When a button is pressed, this sprung handle swings out of a flush door latch and turns the lock plate. Datum: bezel centre on the door's face, y up, z out.

- It lies in a pocket 13 wide with round ends at y ±23, flush at z 3; floor at z −12.
- Pin 2 mm, at y 13, z −1.2; swing 35°, lower end outward.
- The button begins at y −10.5 and turns about y −23.5, z −1.2. Its teeth reach y −7.9 at z −6.2 and must hold the handle shut.
- A spring 4.5 across pushes at y 8, z 0.8.
- Key cylinder: 8 across, 12 long, collar 9 × 0.8, at y −2.5, pressed in from behind.
- Lock plate: z −13.6 to −15.6, with a slot 5.4 wide centred at x 3.8, y 15.9, reached through a floor slot 4 wide.
- A hand pulls its end with 30 N.
- 2,000 a year.

The spring must not be able to push the button's teeth out, so the notch in the handle's lower end has a ledge square to the line to the button's pin. The force then passes through that pin and turns nothing.

The face is 12.2 mm wide and runs from y −9.3 to 21.8. At 35° its end stands about 12 mm out of the bezel, enough for a fingertip. Behind it a 12 × 13 block holds the key cylinder, with a seat for the collar. Two ears carry the pin, and the spring passes between them and the block.

A tapered finger reaches z −17 to drive the lock plate. A 30 N pull at the handle's end puts about 50 N on the finger, some 80 MPa in bending. It tapers from 4.6 to 2.5 mm, which also gives it draft.

Zinc die casting makes all this in one piece. A slide forms the notch, and the pin hole and the cylinder's bore are drilled. Chrome finishes it.

CAD program (build123d, mm):

```python
"""Latch handle."""

from build123d import *

BEZEL_T = 3
POCKET_L = 46
LEVER_W = 12.2
HANDLE_TOP = 21.8
HANDLE_END = -9.3
KEY_Y = -2.5
BARREL_D = 8
CASE_W = 16
FACE_BACK = 0.8
DRAFT = 1
PIN_Z = -1.2
HANDLE_PIN_Y = 13
LEVER_BORE = 2.1
BLOCK_L, BLOCK_BACK, BLOCK_DRAFT = 13, -8.5, 4
COLLAR_D, COLLAR_T, EAR_W, EAR_L = 9, 0.8, 3.2, 4.4
NOTCH_ROOT, NOTCH_LIP = (-7.5, -5.3), (-8.5, -8.1)  # this ledge lies square to the line to the button's pin
FINGER = (3.5, 17)
FINGER_ROOT = 4.6
FINGER_TIP = 2.5
FINGER_END = -17
SPRING_YS, SPIGOT_D = (8, -13.2), 2.6
UP = (Align.CENTER, Align.CENTER, Align.MIN)


def lever_face(square_end, round_end, spring_y):
    """The face of the handle or the button, flush with the bezel, with its spring's spigot."""
    centre = round_end - LEVER_W / 2 if round_end > square_end else round_end + LEVER_W / 2
    with BuildPart() as face:
        with BuildSketch(Plane.XY.offset(FACE_BACK)):
            with Locations((0, centre)):
                Circle(LEVER_W / 2)
            with Locations((0, (centre + square_end) / 2)):
                Rectangle(LEVER_W, abs(centre - square_end))
        extrude(amount=BEZEL_T - FACE_BACK)
        fillet(face.edges().group_by(Axis.Z)[-1], 0.7)
        with Locations((0, spring_y, FACE_BACK - 2)):
            Cone(SPIGOT_D / 3, SPIGOT_D / 2, 2, align=UP)
    return face.part


def handle_notch():
    """The groove across the handle's end that the button's teeth enter."""
    with BuildPart() as notch:
        with BuildSketch(Plane.YZ):
            Polygon(NOTCH_ROOT, (HANDLE_END, -4), (-POCKET_L, -4), (-POCKET_L, NOTCH_LIP[1]), NOTCH_LIP, align=None)
        extrude(amount=CASE_W / 2, both=True)
    return notch.part


drilled = True

with BuildPart() as handle:
    add(lever_face(HANDLE_END, HANDLE_TOP, SPRING_YS[0]))
    with BuildSketch(Plane.XY.offset(FACE_BACK)), Locations((0, HANDLE_END + 0.2 + BLOCK_L / 2)):  # holds the lock barrel
        RectangleRounded(LEVER_W - 0.2, BLOCK_L, 1)
    extrude(amount=BLOCK_BACK - FACE_BACK, taper=BLOCK_DRAFT)
    add(handle_notch(), mode=Mode.SUBTRACT)
    with BuildSketch(Plane.XY.offset(FACE_BACK)), Locations((0, HANDLE_PIN_Y)):  # ears for the pin; the spring passes between them and the block
        with GridLocations(LEVER_W - 0.2 - EAR_W, 0, 2, 1):
            RectangleRounded(EAR_W, EAR_L, 0.8)
    extrude(amount=PIN_Z - EAR_L / 2 - FACE_BACK, taper=DRAFT)
    with Locations((*FINGER, FINGER_END)):  # drives the lock plate
        Cone(FINGER_TIP / 2, FINGER_ROOT / 2, FACE_BACK - FINGER_END, align=UP)
    with Locations((0, KEY_Y, BLOCK_BACK)):
        Cone(BARREL_D / 2 - 0.3, BARREL_D / 2 - 0.7, BEZEL_T - BLOCK_BACK, align=UP, mode=Mode.SUBTRACT)
        Cone(COLLAR_D / 2 + 0.1, COLLAR_D / 2 + 0.05, COLLAR_T, align=UP, mode=Mode.SUBTRACT)  # seat of the barrel's collar
    if drilled:
        with Locations((0, KEY_Y)):
            Hole(BARREL_D / 2)
        with Locations((0, HANDLE_PIN_Y, PIN_Z)):
            Cylinder(LEVER_BORE / 2, CASE_W, rotation=(0, 90, 0), mode=Mode.SUBTRACT)

result = handle.part
```
